This is the cutting edge of a beach sifter. It lifts the top layer of sand and hands it to a shaking screen. It wears out, so it must come off with hand tools.

It lies on a steel bar that slopes up rearward at 30 degrees, or 38.5 at full depth. The bar is 1,300 mm long and 50 mm wide, with seven M8 threaded holes 200 mm apart along its middle, which is the datum. Side plates stand at the bar's ends. Along the slope, the screen's first ramp starts 48 mm behind the datum and 7 mm below the bar's top, and rises 6 degrees more steeply. It shakes 17.5 mm each way, nearly along itself. No sand may drop between the two. The edge should lead the bar by at least 40 mm.

A buried stone can push back with 3 kN, level. 150 a year, plus spares.

Sand grinds this part away, so I use 450 HB wear steel. It is laser-cut flat from 8 mm plate, then drilled, countersunk and bevelled; there is nothing to bend.

It runs from 72 mm ahead of the screws to 70 mm behind. The front leads the bar by 47 mm. At full depth a stone's 3 kN has 1.9 kN across the slope, and on a strip 100 mm wide that bends the plate to 82 MPa. The rear laps the screen by 22 mm. When the screen swings fully back about 4 mm of lap remains, so nothing falls straight through, and the gap beneath stays between about 2.5 and 5 mm. Sand does run back down the ramp through that gap and falls to the beach. Flat litter thinner than the gap can slip out with it, but nothing as thick as the screen's 6 mm slots are wide. So the part as drawn misses the need that no sand drops between the two. A 2 mm rubber flap must be bonded under the tail and reach 30 mm past it. The ramp, 6 degrees steeper, closes on it by 1 mm in about 9.4, so even at the 5 mm gap the flap meets the ramp within 28 mm. It covers two of the first ramp's three rows of slots, but five more slotted ramps follow. How well it seals and lasts on the shaking ramp is still to be tried in sand.

The edge has a 30 degree bevel on top and a 2 mm land, since a knife edge would chip on the first stone. Seven countersunk M8 screws sit flush, so that litter slides over them. The length is 1,298 mm, 1 mm free at each side plate.

CAD program (OpenSCAD, mm):

```openscad
// Blade.

$fn = 96;

CLEAR_8 = 9;
SCOOP_X = 650;
BLADE_SPAN = [-72, 70];
BLADE_T = 8;
BLADE_LAND = 2;
BLADE_BEVEL = 30;
BLADE_BOLTS = [7, 200];

eps = 0.01;

function evenly(count, pitch, middle = 0) =
    [for (k = [0 : count - 1]) middle + (k - (count - 1) / 2) * pitch];

// A flat piece that stands in the side view, half of its thickness to each side.
module side_plate(thickness) {
    rotate([90, 0, 90])
        linear_extrude(height = thickness, center = true)
            children();
}

// A through hole with a 90 degree countersink, down from the top face at z = 0.
module countersink_hole(d, countersink, depth) {
    sink = (countersink - d) / 2;
    translate([0, 0, -depth - eps])
        cylinder(d = d, h = depth);
    translate([0, 0, -sink])
        cylinder(r1 = d / 2, r2 = countersink / 2 + eps, h = sink + eps);
    // joins the hole to the countersink
    translate([0, 0, -depth / 2])
        cylinder(d = d, h = depth / 2);
}

BLADE_BOLT_X = evenly(BLADE_BOLTS[0], BLADE_BOLTS[1]);
BLADE_COUNTERSINK = 18;

front = BLADE_SPAN[0];
rear = BLADE_SPAN[1];
bevel = (BLADE_T - BLADE_LAND) / tan(BLADE_BEVEL);

difference() {
    side_plate(2 * SCOOP_X - 2)
        polygon([
            [front, 0],
            [rear, 0],
            [rear, BLADE_T],
            [front + bevel, BLADE_T],
            [front, BLADE_LAND]
        ]);
    for (x = BLADE_BOLT_X)
        translate([x, 0, BLADE_T])
            countersink_hole(CLEAR_8, BLADE_COUNTERSINK, BLADE_T);
}
```
